Under a robot's turning deck, a steel slider runs in a curved groove and serves as the end stop. Something must keep it from falling out. Radii and angles are from the turning axis and the groove's middle.
- Groove: radius 280 mm, 44 wide, 22 deep, 92° long, open downward.
- Slider: 43.4 wide, 26° long. Its nose, 27 wide and 8° long, hangs down through the opening.
- Travel: 23° each way to a rubber pad, which may then squash by up to 5°.
- Machined seat round the groove: 82 wide, 98° long, with M8 threads at radii 249 and 311, at ±10° and ±36°.
- A fixed dog, 46 wide on the groove's radius, passes 10 mm below the seat.
- At a hard stop the dog pushes the nose with 43 kN, 33 mm below the pad's line of push, so the slider tips.
- 400 a year; sawdust and damp.

The slider's tipping decides this plate. Its moment is 43 kN x 33 mm = 1.4 kN m, and over the slider's 127 mm length that presses one end down with about 11 kN.

I use a flat 6 mm plate of S355, laser-cut and zinc-plated. It is 80 mm wide and 96° long, and leaves 4 mm above the passing dog. The heads of the M8 cap screws hang 4 mm lower than the dog's top, but pass 1.5 mm clear of its sides. Its slot is 29 mm wide, which gives the nose 1 mm on each side and leaves a lip of about 7 mm under each edge of the slider. The slot is 64° long: 54° for the nose's sweep and 5° at each end, so the pad stops the slider and the plate doesn't.

When the slider meets the pad, its ends stand level with the M8 screws. The lever from lip to screw is then 13 mm, and over some 60 mm of plate the stress is about 200 MPa.

But the pad gives way. At its full 5° the end that presses down stands 24 mm past the ±10° screws, on the 25.5 mm strips beside the slot. With only the ±10° and ±36° screws, each strip would take 5.6 kN between screws some 127 mm apart. Held fast at the screws, it would see about 90 N m, or 580 MPa, and S355 yields at 355 MPa. So the plate has four more M8 screws at ±15°, on the same two radii. The seat has no threads there, and I ask the deck's designer for four, M8 and 17 mm deep. The pressing end is then never more than about 12 mm from a screw. Midway between two screws 24 mm apart, 5.6 kN bends the strip with 17 N m, or 110 MPa, and the 13 mm lever from lip to screw still gives about 200 MPa. Even added up, the two stay below 355 MPa. A stop test must confirm that.

The model, in FreeCAD:

```python
"""Stop retainer."""

import math
import FreeCAD as App
import Part
from FreeCAD import Vector

TRAVEL = {"A1": (-185, 185), "A2": (-56, 90), "A3": (-209, 65), "A4": (-350, 350), "A5": (-125, 125), "A6": (-350, 350)}
CLEAR = {3: 3.4, 4: 4.5, 5: 5.5, 6: 6.6, 8: 9, 10: 11, 12: 13.5, 16: 17.5, 24: 26}
OVERRUN = 2
TRACK_R = 280
TRACK_W = 44
RETAINER_T = 6
RETAINER_W = 80
SLIDER_ARC = 26
SLIDER_NOSE_ARC = 8
SLIDER_NOSE_W = 27
STOP_PAD_ARC = 10
STOP_DOG_ARC = 24


def circle_of(pcd, angles, centre=(0, 0)):
    """Points on a pitch circle: at these angles, or so many evenly, straddling the axes."""
    if isinstance(angles, int):
        angles = [(k + 0.5) * 360 / angles for k in range(angles)]
    return [Vector(centre[0] + pcd / 2 * math.cos(math.radians(a)), centre[1] + pcd / 2 * math.sin(math.radians(a)), 0) for a in angles]


def sector(width, arc, corner, thickness):
    """A piece of the slider's circle, so many degrees long, about +x."""
    inner, outer = (circle_of(2 * TRACK_R + side * width, (-arc / 2, 0, arc / 2)) for side in (-1, 1))
    wire = Part.Wire([
        Part.Arc(*outer).toShape(),
        Part.makeLine(outer[2], inner[2]),
        Part.Arc(*inner[::-1]).toShape(),
        Part.makeLine(inner[0], outer[0]),
    ])
    solid = Part.Face(wire).extrude(Vector(0, 0, thickness))
    corners = [e for e in solid.Edges if abs(e.CenterOfMass.z - thickness / 2) < 0.01]
    return solid.makeFillet(corner, corners)


STOP_ANGLES = {axis: (low - OVERRUN, high + OVERRUN) for axis, (low, high) in TRAVEL.items()}
SLIDER_TRAVEL = STOP_ANGLES["A1"][1] - 180 + (STOP_DOG_ARC + SLIDER_NOSE_ARC) / 2  # each way
TRACK_ARC = 2 * (SLIDER_TRAVEL + STOP_PAD_ARC) + SLIDER_ARC
RETAINER_ANGLES = [i * (SLIDER_TRAVEL + a) for i in (-1, 1) for a in (-SLIDER_ARC / 2, (STOP_PAD_ARC - SLIDER_ARC) / 2, SLIDER_ARC / 2)]  # the middle one of each three holds the slider's low end when the pad is squashed
RETAINER_HOLES = [p for side in (-1, 1) for p in circle_of(2 * TRACK_R + side * (TRACK_W + 18), RETAINER_ANGLES)]

plate = sector(RETAINER_W, TRACK_ARC + 4, 10, RETAINER_T)
plate = plate.cut(sector(SLIDER_NOSE_W + 2, 2 * SLIDER_TRAVEL + SLIDER_NOSE_ARC + STOP_PAD_ARC, 3, RETAINER_T))
plate = plate.cut([Part.makeCylinder(CLEAR[8] / 2, RETAINER_T, p) for p in RETAINER_HOLES])

result = plate
Part.show(result)
```
